If the control of a linear axis fails, its carriage runs into a pair of these at either end. Four go into each module, 4,000 a year.

- Energy: 88 kg plus turning parts at 500 mm/s, 15.6 J for the pair, 7.8 J each; the motor may go on pushing with 2,080 N.
- Seat: a flat face with one M3 thread in the middle; at one end of the axis it lies in a pocket 24 in diameter and 2 deep.
- The carriage's flat end stands 20 from the seat at its normal limit. It must be free to overrun by at least 8 before contact.
- No metal may meet while the energy is taken up.
- Indoor use, some grease; hits are rare.

Nearly eight joules in a few millimetres needs a hard, tough rubber: polyurethane of 90 Shore A, compression moulded.

The bumper is 11 high, so the carriage overruns by 9 before it touches. At the seat it is 20 in diameter, which leaves 2 all round in the pocket for the rubber to spread.

The screw must not become the stop. It sits at the bottom of a cup, on a floor 2 thick. A button head adds 1.65, so 11 - 3.65 = 7.3 mm can be squeezed before metal meets. I expect about 5 mm at full energy, and 6.4 with the motor pushing, both to be tested; at 5 mm the mean force is 7.8 J / 5 mm = 1.6 kN.

Outside and cup have 2° of draft so the piece leaves the mould, and the struck edge has R1.

CAD program (build123d, mm):

```python
"""Bumper."""

from build123d import *

BUMPER_D = 20
BUMPER_H = 11
BUMPER_FLOOR = 2
BUMPER_R, BUMPER_DRAFT, BUMPER_CUP_D, BUMPER_HOLE_D = 1, 2, 6, 3.2
DOWN = (Align.CENTER, Align.CENTER, Align.MAX)


def drill(d, depth):
    Cylinder(d / 2, depth, align=DOWN, mode=Mode.SUBTRACT)


with BuildPart() as bumper:
    with BuildSketch():
        Circle(BUMPER_D / 2)
    extrude(amount=BUMPER_H, taper=BUMPER_DRAFT)
    fillet(bumper.faces().sort_by(Axis.Z)[-1].edges(), BUMPER_R)
    with BuildSketch(Plane.XY.offset(BUMPER_FLOOR)):
        Circle(BUMPER_CUP_D / 2)
    extrude(amount=BUMPER_H, taper=-BUMPER_DRAFT, mode=Mode.SUBTRACT)
    with Locations((0, 0, BUMPER_FLOOR)):
        drill(BUMPER_HOLE_D, BUMPER_FLOOR)

result = bumper.part
```
